The floor of a freezer chamber that is thawed by hand, so meltwater stands on it.

- Datum, mm: centre plane, cabinet front, and the floor's top face.
- The chamber's wall sheet, 0.76 thick, stands on the floor. Its inner faces lie 305 either side and 723 back, with 15 radius corners. The joint must be watertight and is made from outside, before foaming.
- The front edge enters a slot 1.0 high in a plastic strip, 24.8 to 32.8 back. Matching strips on the side walls reach 2.8 outside the walls' inner faces, and end 32.8 back on that side. Inside the chamber all strips reach 40 back, where a bead of sealant closes them to floor and walls.
- Four shelves of 300 N each hang on the walls, which press on the floor. Rigid foam, bonded underneath, supports it.
- Steel plates over the castors lie 42.7 below and must stay insulated from it.
- -25 °C inside; detergent and 70% ethanol.
- Yearly number: 3,000.

Meltwater makes the joint with the walls the main concern. The sheet reaches past the walls on three sides and leaves a flat ledge about 2.1 mm wide outside them. An unbroken seam weld runs along that ledge, so the floor is weldable steel: 0.76 mm DC01, laser-cut, folded, and powder-coated together with the walls.

Beyond the ledge the sides and back turn down 12 mm. These flanges stiffen the thin rim under the walls. They still end about 31 mm above the castor plates, with foam between.

The front has no flange, because its bare edge slides into the strip's slot. The side flanges start only 40 mm back, 7 mm behind the side strips. Ahead of that the sheet narrows to 611.5 mm, flush with the walls' outer faces.

The foam can carry the rim, where the shelves' load comes down: four shelves make 1,200 N on about 2.0 m of wall, or 0.6 N/mm. On a strip of foam 10 mm wide that is 60 kPa, and rigid polyurethane foam of 40 kg/m³ crushes at about 200 kPa. The foam bonded to the walls' outsides takes a share too, which this sum leaves out. Ribs or thicker sheet aren't needed.

The part in build123d (millimetres):

```python
"""Liner floor."""

from functools import cache
from build123d import *

T_LINER = 0.76
IN_W = 610
IN_D = 723
LINER_FRONT = 25
BREAKER_D = 40


def both(size):
    return -size, size


def folded(plane, points, t, start, end, radius=None):
    """Sheet whose middle runs through points, from start to end along the plane's normal."""
    with BuildPart() as sheet:
        with BuildSketch(plane.offset(start)):
            with BuildLine():
                FilletPolyline(*points, radius=(radius or t) + t / 2)
            trace(line_width=t)
        extrude(amount=end - start)
    return sheet.part


def mirrored(points):
    """A profile that is symmetric about its second axis, from one half."""
    return [(-a, b) for a, b in reversed(points)] + points


@cache
def make_liner_floor():  # reaches past the liner's walls and coves, which stand on it and are welded tight all along
    t, ledge, lip = T_LINER, 4, 12
    x, y = IN_W / 2 + ledge, IN_D + ledge
    with BuildPart() as pan:
        add(folded(Plane.XZ, mirrored([(x, -t / 2), (x, -lip)]), t, -IN_D - t, -BREAKER_D))
        add(folded(Plane.YZ, [(LINER_FRONT, -t / 2), (y, -t / 2), (y, -lip)], t, *both(IN_W / 2 + t)))
    return pan.part


result = make_liner_floor()
```
